We need the outer half of a wheel gearbox's housing, 400 a year, to run outdoors with grease inside. Measure from the wheel's axis and outward from the flat joint with the inner half. The cover holds a 6204 bearing (47 x 14 mm) at 20.5 to 34.5 mm out, a 28 x 40 x 7 shaft seal beyond it, and a 608 bearing (22 x 7 mm) at 19 to 26 mm out, on a second axis 28.3 mm across and 50.1 mm up. It encloses a 102.8 mm gear that reaches 16.5 mm out, and its 38 mm hub, which reaches 18.5 mm. On the second axis it encloses a 17.3 mm pinion that reaches 17.5 mm out, and the end of a 22 mm hub, 0.5 mm out. The 6204 carries about 3 kN from the wheel, plus gear forces. The inner half offers four M8 passages on a 65 mm radius, M5 threads round the rim and two 5 mm dowels. The wheel's hub begins 46 mm out.

Both bearings must line up with the inner half, so every seat is bored from the joint face in one set-up. That works because the bores step down outward: 47 mm for the bearing, then 40 mm for the seal. The pockets are 0.25 mm deeper than the bearings need, so tightening the screws never loads them.

The body is sand cast in A356, which gives the dome, snout and lugs in one piece without a die for 400 a year. Draft is 1.5 degrees, and the walls are about 4.5 mm. The cast room clears the gear's tips by 1.6 mm. Round the 6204 the snout is about 6 mm thick, because the wheel's load enters there. It ends 43.5 mm out, 2.5 mm short of the hub. Bolt seats are spot-faced, which thins the dome's wall to 3.2 mm beside the M8 bolts, and the dowel holes have 0.05 mm of play.

The model, in CadQuery:

```python
"""Gear cover. z runs outward along the wheel's axis; the joint face lies at z = 17."""

import math
import cadquery as cq

CLEAR = {3: 3.4, 4: 4.5, 5: 5.5, 6: 6.6, 8: 9, 10: 11}  # ISO 273 clearance holes
MOUNT_R, MOUNT_ANGLES = 65, (0, 180, 230, 310)  # the four M8 passages
MOTOR_UP = 42
MODULE_1, MOTOR_TEETH, FIRST_TEETH = 0.7, 10, 74
MODULE_2, PINION_TEETH, OUTPUT_TEETH = 1.25, 11, 81
CENTRES_1 = MODULE_1 * (MOTOR_TEETH + FIRST_TEETH) / 2
CENTRES_2 = MODULE_2 * (PINION_TEETH + OUTPUT_TEETH) / 2
COUNTER_ANGLE = 90 - math.degrees(math.acos((CENTRES_2**2 + MOTOR_UP**2 - CENTRES_1**2) / (2 * CENTRES_2 * MOTOR_UP)))
BEARINGS = {"6204": (20, 47, 14), "6001": (12, 28, 8), "608": (8, 22, 7)}
OUTER_6204_Z = 37.5
OUTER_608_Z = 36
POCKET_RELIEF = 0.7  # keeps a pocket's floor off the inner ring
END_FLOAT = 0.25  # in the cover's pockets, so that its screws never load the bearings
COVER_6204_FLOOR, COVER_608_FLOOR = OUTER_6204_Z + BEARINGS["6204"][2] + END_FLOAT, OUTER_608_Z + BEARINGS["608"][2] + END_FLOAT
RELIEF_608 = 16
SEAL_OD = 40
SEATS = {name: outside + 0.01 for name, (_, outside, _) in BEARINGS.items()}  # H7: the outer rings stand still, and slide in by hand
LEAD_IN = 0.5
DRAFT, CAST_STOCK, CAST_FILLET = 1.5, 1.5, 3
CASE_R = 58.5
BULGE_R = 33
ROOM_R = 53.5
SPLIT_Z = 17
MOUNT_LUG_R, SCREW_LUG_R, DOWEL_LUG_R, RIB_R = 9.5, 6.5, 6, 2.5
FLANGE_Z, CEILING_Z, DOME_Z, COUNTER_BOSS_Z, SNOUT_Z = 24.5, 35.5, 40, 48, 60.5
DOME_R, COUNTER_BOSS_R, PINION_ROOM_R, SNOUT_R, CORED_D, CORED_DEEP = 57.5, 19, 14.5, 30, 43, 14
SPOT_FACE, SEAT_Z = {5: 10, 8: 17}, {5: 23, 8: 22}
DOWEL_D = 5
DOWEL_PLAY = 0.05


def polar(r, angle, about=(0, 0)):
    return (about[0] + r * math.cos(math.radians(angle)), about[1] + r * math.sin(math.radians(angle)))


COUNTER_AT = polar(CENTRES_2, COUNTER_ANGLE)
MOUNTS = [polar(MOUNT_R, a) for a in MOUNT_ANGLES]
COVER_SCREWS = [polar(63.5, 140), polar(63.5, 270), polar(38, 0, COUNTER_AT), polar(38, 120, COUNTER_AT)]
DOWELS = [polar(62, 205), polar(62, 335)]
RIBS = [polar(CASE_R, 115), polar(BULGE_R, 35, COUNTER_AT), polar(BULGE_R, 80, COUNTER_AT)]


def rounded(corners):
    """A polygon; a third number rounds that corner."""
    sketch = cq.Sketch().polygon([c[:2] for c in [*corners, corners[0]]])
    for x, y, radius in (c for c in corners if len(c) == 3):
        sketch = sketch.reset().vertices(cq.selectors.NearestToPointSelector((x, y, 0))).fillet(radius)
    return sketch.reset()


def revolved(profile):
    """A solid of revolution about z from its half section (radius, z)."""
    return cq.Workplane("XZ").placeSketch(rounded(profile)).revolve(360, (0, 0, 0), (0, 1, 0))


def blended(circles, radius):
    """Circles (centre, radius) that run into each other with fillets."""
    sketch = cq.Sketch()
    for centre, r in circles:
        inward = math.degrees(math.atan2(-centre[1], -centre[0])) if any(centre) else COUNTER_ANGLE
        sketch = sketch.push([cq.Location((*centre, 0), (0, 0, 1), inward)]).circle(r).reset()

    def on_two(v):
        return sum(abs(math.dist((v.X, v.Y), c) - r) < 1e-4 for c, r in circles) == 2

    return sketch.clean().reset().vertices().filter(on_two).fillet(radius).reset()


def housing_outline():
    lugs = [(p, r) for places, r in ((MOUNTS, MOUNT_LUG_R), (COVER_SCREWS, SCREW_LUG_R), (DOWELS, DOWEL_LUG_R), (RIBS, RIB_R)) for p in places]
    return blended([((0, 0), CASE_R), (COUNTER_AT, BULGE_R), *lugs], CAST_FILLET)


def gear_room(small_r):
    return blended([((0, 0), ROOM_R), (COUNTER_AT, small_r)], CAST_FILLET)


def drafted(r, height):
    return r - height * math.tan(math.radians(DRAFT))


def pocket(at, d, floor, mouth, relief_d):
    """A bearing pocket with its lead-in and the relief under the inner ring."""
    way = math.copysign(1, mouth - floor)
    deep, past = floor - way * POCKET_RELIEF, mouth + way * 0.3
    profile = [(0, deep), (relief_d / 2, deep), (relief_d / 2, floor), (d / 2, floor), (d / 2, mouth - way * LEAD_IN), (d / 2 + LEAD_IN + 0.3, past), (0, past)]
    return revolved(profile).translate((*at, 0))


def cover_room():
    """What the core leaves hollow in the gear cover."""
    low = SPLIT_Z - CAST_STOCK
    return (
        cq.Workplane("XY", origin=(0, 0, low))
        .placeSketch(gear_room(PINION_ROOM_R))
        .extrude(CEILING_Z - low, taper=DRAFT)
        .faces(">Z")
        .edges()
        .fillet(2)
        .union(revolved([(0, CEILING_Z), (CORED_D / 2, CEILING_Z), (drafted(CORED_D / 2, CORED_DEEP), CEILING_Z + CORED_DEEP, 2.5), (0, CEILING_Z + CORED_DEEP)]))
    )


def cover_body():
    """The outside of the gear cover as it leaves the sand, parted under its joint face, with its machining stock."""
    low = SPLIT_Z - CAST_STOCK
    dome = (
        cq.Workplane("XY", origin=(0, 0, low))
        .placeSketch(blended([((0, 0), DOME_R + 0.4), (COUNTER_AT, COUNTER_BOSS_R + 0.4)], CAST_FILLET))
        .extrude(DOME_Z - low, taper=DRAFT)
        .faces(">Z")
        .edges()
        .fillet(2.5)
    )
    snout_top, counter_r = SNOUT_Z + CAST_STOCK, COUNTER_BOSS_R - 3.5
    snout = revolved([(0, CEILING_Z), (SNOUT_R + 5, CEILING_Z), (SNOUT_R + 5, DOME_Z), (SNOUT_R, DOME_Z, 4), (drafted(SNOUT_R, snout_top - DOME_Z), snout_top), (0, snout_top)])
    counter_boss = revolved([(0, CEILING_Z), (counter_r, CEILING_Z), (drafted(counter_r, COUNTER_BOSS_Z - CEILING_Z), COUNTER_BOSS_Z, 3), (0, COUNTER_BOSS_Z)])
    return (
        cq.Workplane("XY", origin=(0, 0, low))
        .placeSketch(housing_outline())
        .extrude(FLANGE_Z - low, taper=DRAFT)
        .union(dome)
        .union(snout)
        .union(counter_boss.translate((*COUNTER_AT, 0)))
    )


machined = cq.Workplane("XY", origin=(0, 0, SPLIT_Z)).box(300, 300, SNOUT_Z - SPLIT_Z, centered=(True, True, False))
cover = (
    cover_body()
    .cut(cover_room())
    .intersect(machined)
    .cut(pocket((0, 0), SEATS["6204"], COVER_6204_FLOOR, CEILING_Z, SEAL_OD))
    .cut(pocket((0, 0), SEAL_OD, COVER_6204_FLOOR, SNOUT_Z, SEAL_OD - 2))
    .cut(pocket(COUNTER_AT, SEATS["608"], COVER_608_FLOOR, CEILING_Z, RELIEF_608))
)
top = cq.Workplane("XY", origin=(0, 0, SNOUT_Z))
for places, size in ((MOUNTS, 8), (COVER_SCREWS, 5)):
    cover = cover.copyWorkplane(top).pushPoints(places).cboreHole(CLEAR[size], SPOT_FACE[size], SNOUT_Z - SEAT_Z[size])
cover = cover.copyWorkplane(top).pushPoints(DOWELS).hole(DOWEL_D + DOWEL_PLAY)

result = cover
```
